Low in a 19-inch cabinet, the mains terminals, breaker, 24 V supply, safety relay and 24 V terminals need a mounting surface on the right-hand side, facing inward. Positions are from the middle of that surface.

- It fixes to the side legs of the front and rear rack uprights: M6 threads 213 mm to front and rear, 66.7 mm above and below.
- The uprights' flanges leave 466 mm between them. Floor and shelf leave 243 mm of height.
- A 35 mm DIN rail, 360 mm long, lies along the middle, with M4 screws at its centre and 170 mm either side. Loaded, it weighs about 1.1 kg.
- The rail must have a metallic path to the panel for earthing.
- Units are snapped on and pulled off by hand.
- Indoor air up to 35 °C, plus the cabinet's own heat. The yearly need is 20.

The panel is 462 × 175 mm, which leaves 2 mm at each end between the uprights' flanges and covers the four M6 positions.

The load is small, but hands push and pull on the DIN rail. Flat 1.5 mm sheet would flex over the 426 mm between its screws, so both long edges are folded up 12 mm.

Galvanised DX51D is used as it comes. It needs no paint, so the DIN rail sits on bare metal without scraping. The earth terminals clipped to the rail earth it, and the rail earths the panel; the painted uprights are no sure path.

The four fixing holes are 6.6 mm, which gives the M6 screws some play for the welded cabinet. Three 5.4 mm holes on the centre line take press-in M4 nuts, because once the panel is up, its back can be reached only with the cabinet's side panel off. The blank is laser-cut and takes two bends.

The model, in CadQuery:

```python
"""Power panel, drawn lying on its back: x runs to the cabinet's front, y up, z inward.

z = 0 lies against the uprights, the mounting surface is at z = 1.5.
"""

import cadquery as cq

CLEAR = {3: 3.4, 4: 4.5, 5: 5.5, 6: 6.6, 8: 9}
CLINCH_HOLE = {3: 4.2, 4: 5.4, 5: 6.4, 6: 8.7}
CAB = 600
CAB_T = 1.5
CAB_MID = CAB / 2
CORNER = 40
OPENING = CAB - 2 * CORNER
U = 44.45
RACK_Y = 65
RACK_T = 2
RACK_SIDE_HOLE = 22
RACK_BOLT_Y = CAB_MID - RACK_Y - RACK_SIDE_HOLE
SHELF_PLAY = 1
SHELF = (OPENING - 2 * (RACK_T + SHELF_PLAY), 462)
POWER_PANEL, POWER_UNITS = (SHELF[1], 175, 12), (1, 4)
POWER_SCREWS = [(x, s * (POWER_UNITS[1] - POWER_UNITS[0]) * U / 2) for x in (-RACK_BOLT_Y, RACK_BOLT_Y) for s in (-1, 1)]
DIN_HOLES = (-170, 0, 170)
LOW = (True, True, False)

(length, width, leg), t = POWER_PANEL, CAB_T

inside = (
    cq.Workplane("XY", origin=(0, 0, t))
    .box(length, width - 2 * t, leg - t, centered=LOW)
    .edges("|X and <Z")
    .fillet(t)
)

part = (
    cq.Workplane("XY")
    .box(length, width, leg, centered=LOW)
    .edges("|X and <Z")
    .fillet(2 * t)
    .cut(inside)
    .copyWorkplane(cq.Workplane("XY", origin=(0, 0, t)))
    .pushPoints(POWER_SCREWS)
    .hole(CLEAR[6], t)
    .pushPoints([(x, 0) for x in DIN_HOLES])
    .hole(CLINCH_HOLE[4], t)
)

result = part
```
